This is the bed floor of a small push-together truck. It ties the two side panels together and keeps them square and parallel.

The panels are 2.5 mm thick, with their inner faces 57 mm apart. Each has two level slots, 11 mm long and 2.1 mm high, at 95 mm centres. Take the point midway between the slots as datum. The front panel stands 99 mm ahead of it and the open tail is 78 mm behind. A lifting cylinder swings above, and its tail comes down to 2 mm above the slots' centre line.

The floor carries no load beyond handling while a child builds and plays. It must hold without glue and weigh little. Quantity: 20,000 a year.

With only handling loads, a flat board is enough: 2.5 mm paper-faced foam board, die cut. Its top lies 1.25 mm above the slots' centre line, which leaves 0.75 mm under the cylinder's tail. A thicker board would soon use that up.

The body is 57 mm across, so its long edges bear on both panels and set their distance. Two 11 mm tabs a side fill the slots. The foam is 0.4 mm thicker than the slot is high, so it is squeezed and grips. The tabs pass through the 2.5 mm panels and stand 0.5 mm proud, which shows the child that they are home. Tab tips are rounded to 0.5 mm to find the slot.

At 132 mm long, the floor runs past both tabs, and the wide spacing of the tabs resists racking.

The part in build123d (millimetres):

```python
"""Floor."""

from build123d import *

BOARD = 2.5
TAB, PROUD = 11, 0.5  # width of a tab, and how far it stands out of its slot
NIB = 0.5
WIDTH = 62
INSIDE = WIDTH - 2 * BOARD
FLOOR_PITCH = 95
FLOOR_LENGTH = 132
length = FLOOR_LENGTH
span = INSIDE
tabs = (-FLOOR_PITCH / 2, FLOOR_PITCH / 2)
hole = None
hole_at = 0

with BuildPart() as panel:
    with BuildSketch():
        RectangleRounded(length, span, NIB)
        with Locations(*[(x, 0) for x in tabs]):
            RectangleRounded(TAB, span + 2 * (BOARD + PROUD), NIB)
        if hole:
            with Locations((hole_at, 0)):
                Circle(hole / 2, mode=Mode.SUBTRACT)
    extrude(amount=BOARD / 2, both=True)

result = panel.part
```
